One wall of a changeover switch's drive frame, clamped between its decks, carries a snap spring, switches, converters and a control board (3,000 a year, indoors). From the shaft's axis and the wall's back, in mm, it meets M5 pillars at x −36.5 and 76, y −68 and 80; M5 tie rods at x −63, y 62 and −42, in a 2.5 recess; the 16 shaft; a 10 pivot rod at (44, −48.5); an M6 anchor at (44, 76), pushed up with 355 N; M4 converter screws at x 63.5, y 56 and −46; and a sliding lock bolt, 4 thick, at x −26.75, y −50 to −38 and −27 to −18. The board crosses at y 84.4, x −30 to 35.5, on 8 long standoffs at x 1 and 62, 12 behind, and −11.5, 19.5 forward; M2 switch screws sit 29.8 out along 15°, 75° and 135°, 1.25 and 10.75 anticlockwise, and at x −37.5 and −28, y −8.6. Cable ties hold the switches' leads to the wall at (−35, 44) and (−22, 40), where these run upright, and at (20, 48), where they run across.

Nearly everything here bolts to one plane, so the part is a laser-cut plate with three folded tabs. S355, 2.5 mm thick, fills the recess between the decks exactly and is zinc plated.

- **Deck joint:** a flat tongue, 120 mm high, runs left to the tie rods and ties the frame to the decks.
- **Board:** a notch 68 mm wide lets it cross the plate with 1 mm free on the left and 1.5 mm on the right. The tabs fold backward or forward to meet its three standoffs.
- **Shaft and rod:** the shaft's hole is 18 mm, so the plate never acts as a third bearing. The pivot rod's hole is reamed to 10.1 mm and steadies the rod between its ends.
- **Lock bolt:** two slots 4.4 mm wide guide it with 0.2 mm a side.
- **Threads:** the M4 converter screws get clinch nuts, as the sheet would hold under four turns; the M2 switch screws are tapped directly.

The part in build123d (millimetres):

```python
"""Middle plate."""

from math import radians, sin, tan
from build123d import *

PLAY = 0.2  # a side, on moulded and laser-cut faces
CLEAR = {3: 3.2, 4: 4.5, 5: 5.5, 6: 6.6}  # ISO 273 clearance holes
PLATE = 2.5  # brackets and frame plates
LEVER = 4  # sliders, cranks, forks, lock bolt and lock disc
DECK_LEFT = -43
DECK_RIGHT = 245
DECK_PITCH = 102
REAR = 48  # depth of the back of deck I
FRONT = REAR + DECK_PITCH  # the same of deck II
ROD_X = (-36.5, 238.5)
ROD_Y = 52
RODS = [(x, s * ROD_Y) for x in ROD_X for s in (1, -1)]
SUPPORT_WIDTH = 20
SUPPORT_X = (DECK_LEFT, DECK_RIGHT - SUPPORT_WIDTH)
FLANGE_HALF = 60
SHAFT_X, SHAFT_Y = 301.5, -10
THROW = 60  # degrees from 0 to I or II
BOX_TOP = 92
FRAME = (-42.5, 82, -75, 87)  # left, right, bottom, top of the frame plates
MIDDLE_PLATE = FRONT - PLATE
PILLARS = [(x, y) for x in (-36.5, 76) for y in (-68, 80)]
PILLAR_HOLE = 5.3
CLINCH_M4 = 5.4
TIE_SLOT, TIE_BRIDGE = (2.5, 4), 4  # for cable ties
MIDDLE_TIES = [(-35, 44, 0), (20, 48, 90), (-22, 40, 0)]
SHAFT = 16
PIVOT = (44, -48.5)
PIVOT_SEAT = 10.1
ANCHOR = (PIVOT[0], 76)
ANCHOR_HOLE = 6.2
CAM = 17
CAM_RISE = 3.4
SWITCH_HOLES = [(s * 4.75, -7.3) for s in (1, -1)]
SWITCH_GAP, SWITCH_OFFSET = 5.5, 6  # from the body's top to the cam's base circle, and from its middle to the lever's nose
POSITION_ANGLE = 75
CONVERTER = (63.5, 5)
CONVERTER_HOLES = [(0, s * 51) for s in (1, -1)]
CONVERTER_SCREWS = [(CONVERTER[0] + x, CONVERTER[1] + y) for x, y in CONVERTER_HOLES]
PADLOCK_X = -30
BOLT_X = PADLOCK_X + (PLATE + LEVER) / 2
BOLT_TOP = -18
BOLT_FINGER = 12
BOLT_TAIL_Y = -44
BOLT_HORN = 9
BOARD, BOARD_TOP, STANDOFF, STANDOFF_SHANK = 1.6, 86, 8, 4.2
BOARD_NOTCH = (-31, 37)  # in the middle plate
TAB_Y, TAB_WIDTH = BOARD_TOP - BOARD - STANDOFF, 10  # underside of the tabs that carry the board
BOARD_SCREWS = [(60, 66.5), (1, 135.5), (62, 135.5), (-11.5, 167)]  # X and depth


def outline(corners, plane=Plane.XY):
    """A sketch through corners (x, y), or (x, y, radius) where they are rounded."""
    if sum(a[0] * b[1] - b[0] * a[1] for a, b in zip(corners, corners[1:] + corners[:1])) < 0:
        corners = corners[::-1]
    turns = []
    for before, corner, after in zip(corners[-1:] + corners, corners, corners[1:] + corners[:1]):
        point, radius = Vector(corner[:2]), sum(corner[2:])
        back, on = (Vector(before[:2]) - point).normalized(), (Vector(after[:2]) - point).normalized()
        half = radians(back.get_angle(on)) / 2
        crown = point + (back + on).normalized() * (radius / sin(half) - radius) if radius else point
        turns.append([point + back * radius / tan(half), crown, point + on * radius / tan(half)] if radius else [point])
    edges = []
    for turn, following in zip(turns, turns[1:] + turns[:1]):
        if len(turn) > 1:
            edges.append(Edge.make_three_point_arc(*turn))
        if (following[0] - turn[-1]).length > 1e-6:
            edges.append(Edge.make_line(turn[-1], following[0]))
    with BuildSketch(plane) as sketch:
        add(Face(Wire(edges)))
    return sketch.sketch


def oblong(x0, x1, y0, y1, radius=0):
    return [(x0, y0, radius), (x1, y0, radius), (x1, y1, radius), (x0, y1, radius)]


def centred(width, height, radius=0, at=(0, 0)):
    return oblong(at[0] - width / 2, at[0] + width / 2, at[1] - height / 2, at[1] + height / 2, radius)


def folded(path, thickness, radius=None):
    """The section of sheet whose middle follows a path with square bends."""
    ways = [(Vector(b) - Vector(a)).normalized() for a, b in zip(path, path[1:])]
    sides = {1: [], -1: []}
    for k, point in enumerate(path):
        near = ways[max(k - 1, 0):k + 1]
        turn = near[0].cross(near[-1]).Z
        for side, corners in sides.items():
            corner = Vector(point) + sum((Vector(-w.Y, w.X) for w in near), Vector()) * side * thickness / 2
            bend = (radius or thickness) + (thickness if turn * side < 0 else 0)
            corners.append((corner.X, corner.Y, bend if turn else 0))
    return sides[1] + sides[-1][::-1]


def prism(corners, start, end, plane=Plane.XY, mode=Mode.ADD):
    extrude(outline(corners, plane.offset(start)), amount=end - start, dir=plane.z_dir, mode=mode)


def cut(corners, start, end, plane=Plane.XY):
    prism(corners, start, end, plane, Mode.SUBTRACT)


def boss(diameter, start, end, spots=((0, 0),), plane=Plane.XY, draft=0, mode=Mode.ADD):
    """Round bodies along the plane's normal, which narrow from start to end by the draft."""
    length = abs(end - start)
    places = [plane.location * Pos(x, y, (start + end) / 2) * Rot(180 * (end < start), 0, 0) for x, y in spots]
    with Locations(*places):
        if draft:
            Cone(diameter / 2, diameter / 2 - length * tan(radians(draft)), length, mode=mode)
        else:
            Cylinder(diameter / 2, length, mode=mode)


def bore(diameter, start, end, spots=((0, 0),), plane=Plane.XY, draft=0):
    boss(diameter, start, end, spots, plane, draft, Mode.SUBTRACT)


def round_cam(angle, hand=1, back=False):
    """Where a microswitch stands on a plate, with its lever's nose toward the shaft from that angle; with hand -1 it lies turned over."""
    return Rot(0, 0, angle + 90) * Rot(0, 180 * back, 0) * Pos(-hand * SWITCH_OFFSET, -CAM - SWITCH_GAP)


POSITION_SWITCHES = [round_cam(POSITION_ANGLE + s * THROW, back=True) for s in (1, 0, -1)]
PADLOCK_SWITCH = Pos(BOLT_X - SWITCH_OFFSET, BOLT_TOP + SWITCH_GAP - CAM_RISE, PLATE) * Rot(0, 0, 180)
RIGHT_RODS = [(x - SHAFT_X, y - SHAFT_Y) for x, y in RODS[2:]]


def switch_holes(places):
    bore(2, 0, PLATE, [tuple((place * Pos(*hole)).position)[:2] for place in places for hole in SWITCH_HOLES])


def tie_bridges(ties):
    with Locations(*[Pos(x, y, PLATE / 2) * Rot(0, 0, turn) for x, y, turn in ties]):
        with GridLocations(TIE_BRIDGE + TIE_SLOT[0], 0, 2, 1):
            Box(*TIE_SLOT, PLATE, mode=Mode.SUBTRACT)


def bolt_slot(y, height):
    cut(centred(LEVER + 2 * PLAY, height + 2 * PLAY, at=(BOLT_X, y)), 0, PLATE)


def frame_plate():
    prism(oblong(*FRAME, 3), 0, PLATE)
    bore(PILLAR_HOLE, 0, PLATE, PILLARS)


def flange(left, right, level, reach):
    """A flange folded from a frame plate's upper or lower edge between two reliefs; level is the middle of its thickness."""
    way = 1 if level > 0 else -1
    root = level - way * 2.5 * PLATE
    cut(oblong(left - PLATE, right + PLATE, root, level + way * 20, 1), 0, PLATE)
    prism(folded([(root, PLATE / 2), (level, PLATE / 2), (level, reach)], PLATE), left, right, Plane.YZ)


def board_tab(x, z):
    flange(x - TAB_WIDTH / 2, x + TAB_WIDTH / 2, TAB_Y + PLATE / 2, z + (7 if z > 0 else -7))
    bore(STANDOFF_SHANK, -TAB_Y, -TAB_Y - PLATE, [(x, z)], Plane.XZ)


with BuildPart() as part:
    frame_plate()
    prism(oblong(SUPPORT_X[1] + 3 - SHAFT_X, FRAME[0] + 3, -FLANGE_HALF - SHAFT_Y, FLANGE_HALF - SHAFT_Y, 2), 0, PLATE)
    cut(oblong(*BOARD_NOTCH, TAB_Y - 2 * PLATE, BOX_TOP, 2), 0, PLATE)
    for x, depth in BOARD_SCREWS[1:]:
        board_tab(x, depth - MIDDLE_PLATE)
    for diameter, spot in ((SHAFT + 2, (0, 0)), (PIVOT_SEAT, PIVOT), (ANCHOR_HOLE, ANCHOR)):
        bore(diameter, 0, PLATE, [spot])
    bore(CLINCH_M4, 0, PLATE, CONVERTER_SCREWS)
    bore(CLEAR[5], 0, PLATE, RIGHT_RODS)
    switch_holes([*POSITION_SWITCHES, PADLOCK_SWITCH])
    tie_bridges(MIDDLE_TIES)
    bolt_slot(BOLT_TAIL_Y, BOLT_FINGER)
    bolt_slot(BOLT_TOP - BOLT_HORN / 2, BOLT_HORN)

result = part.part
```
